Brings compressed air from a G1/4 fitting into a slotted aluminium beam. 1,000 a year.

The datum is the port's centre on the beam's 40 mm wide face. A T-slot runs along that face, 8 mm wide at the mouth, with lips 4.5 thick; it takes drop-in nuts with M5 thread. At the datum a flat-bottomed seat, 13 mm across, is sunk 12.8 mm deep through the slot, and a 5 mm airway goes on from it. Seal there with an O-ring 6 x 2.5.

The fitting has an 8 mm stud and a 17 mm hexagon, and points straight out from the face. Small hose nipples stand in the same slot at least 52.5 mm to each side, so stay within 45. Pressure is 0.6 MPa, rated 1.0, and the hose gets tugged as the robot moves.

The seal lies below the open slot, so the block needs a spigot that reaches down to it. I make it 12.8 mm across and 12.5 long. It ends 0.3 mm above the seat, and a 1.7 mm recess in its tip leaves the 2.5 mm ring 2.0 mm of height, a squeeze of 20%. The base meets the beam first, so screw torque doesn't change that.

At 1.0 MPa the air lifts the block with only 95 N, over the recess's 11 mm. Two M5 screws, 18 mm each side of the port, are there mostly for the tugging hose. Their heads sit in deep counterbores on 4.5 mm floors.

The body is a low cone, 54 mm long and 25.5 wide, rising to a 22.5 mm boss round the G1/4 thread. It is 17 mm tall, for 11 mm of thread. I cast it in A356 in a steel die, with 2° of draft, then mill base, spigot and port.

The part in FreeCAD (millimetres):

```python
"""Port block."""

import FreeCAD as App
import Part
from FreeCAD import Vector
from math import radians, tan

M5_HOLE = 5.5
G14 = (13.16, 1.337, 11.8)
AIRWAY_D = 5
DRAFT = 2
BLOCK_D, BLOCK_W, BLOCK_END_H, BLOCK_SHOULDER, BLOCK_H, BOSS_D, BLOCK_R, BLOCK_EDGE_R = 54, 25.5, 8, 14, 17, 22.5, 1, 0.8
BLOCK_SCREW_X, BLOCK_SINK_D = 18, 9.5
BLOCK_SEAT = 4.5
BLOCK_PORT = 14.5
BLOCK_THREAD = 11
SPIGOT, PORT_RING, PORT_RING_SEAT = (12.8, 12.5), (6, 2.5), 1.7  # the ring is squeezed by 0.5, or 20 %; seat and recess are each cut within 0.05


def point(d, angle=118):
    """The length of a drill's point."""
    return d / 2 / tan(radians(angle / 2))


def turned(points):
    """A solid of revolution about Z, from the (radius, height) points of its half section."""
    outline = [Vector(r, 0, z) for r, z in points]
    face = Part.Face(Part.makePolygon(outline + outline[:1]))
    return face.revolve(Vector(0, 0, 0), Vector(0, 0, 1), 360)


def drilled(d, depth, angle=118):
    """The room that a drill leaves below the origin; depth is that of its full diameter."""
    return turned([(0, 0), (0, -depth - point(d, angle)), (d / 2, -depth), (d / 2, 0)])


def block_casting():
    """The port block above its base: a cone with a boss, between two flat sides."""
    lean = tan(radians(DRAFT))
    low, high = BLOCK_W / 2, BLOCK_W / 2 - lean * BLOCK_H
    section = Part.makePolygon([
        Vector(-BLOCK_D, -low, 0), Vector(-BLOCK_D, low, 0),
        Vector(-BLOCK_D, high, BLOCK_H), Vector(-BLOCK_D, -high, BLOCK_H),
        Vector(-BLOCK_D, -low, 0),
    ])
    sides = Part.Face(section).extrude(Vector(2 * BLOCK_D, 0, 0))

    body = turned([
        (0, 0), (BLOCK_D / 2, 0), (BLOCK_D / 2 - lean * BLOCK_END_H, BLOCK_END_H), (BOSS_D / 2, BLOCK_SHOULDER),
        (BOSS_D / 2 - lean * (BLOCK_H - BLOCK_SHOULDER), BLOCK_H), (0, BLOCK_H),
    ])
    rims = [
        e for e in body.Edges
        if isinstance(e.Curve, Part.Circle) and 1 < e.Curve.Center.z < BLOCK_H - 1
    ]
    body = body.makeFillet(BLOCK_R, rims).common(sides)

    faces = sorted(body.Faces, key=lambda f: f.CenterOfMass.y)
    edges = [e for f in (faces[0], faces[-1]) for e in f.Edges if e.CenterOfMass.z > 0.01]
    return body.makeFillet(BLOCK_EDGE_R, edges)


base = Vector(0, 0, -SPIGOT[1])
spigot = Part.makeCylinder(SPIGOT[0] / 2, SPIGOT[1], base)  # reaches the slot's floor

# one half with its screw hole, free of the cone's seam, and its mirror image
half = block_casting().common(Part.makeBox(BLOCK_D, 2 * BLOCK_W, 2 * BLOCK_H, Vector(-BLOCK_D, -BLOCK_W, -BLOCK_H / 2)))
half = half.cut(Part.makeCylinder(M5_HOLE / 2, BLOCK_H, Vector(-BLOCK_SCREW_X, 0, 0)))
half = half.cut(Part.makeCylinder(BLOCK_SINK_D / 2, BLOCK_H - BLOCK_SEAT, Vector(-BLOCK_SCREW_X, 0, BLOCK_SEAT)))
block = half.fuse(half.mirror(Vector(0, 0, 0), Vector(1, 0, 0))).removeSplitter()

block = block.fuse(spigot)
block = block.cut(Part.makeCylinder(AIRWAY_D / 2, SPIGOT[1] + BLOCK_H - BLOCK_PORT, base))
block = block.cut(Part.makeCylinder(PORT_RING[0] / 2 + PORT_RING[1], PORT_RING_SEAT, base))
block = block.cut(drilled(G14[2], BLOCK_PORT, 140).translated(Vector(0, 0, BLOCK_H)))
block = block.cut(Part.makeCylinder(G14[0] / 2, BLOCK_THREAD, Vector(0, 0, BLOCK_H - BLOCK_THREAD)))

result = block
Part.show(result)
```
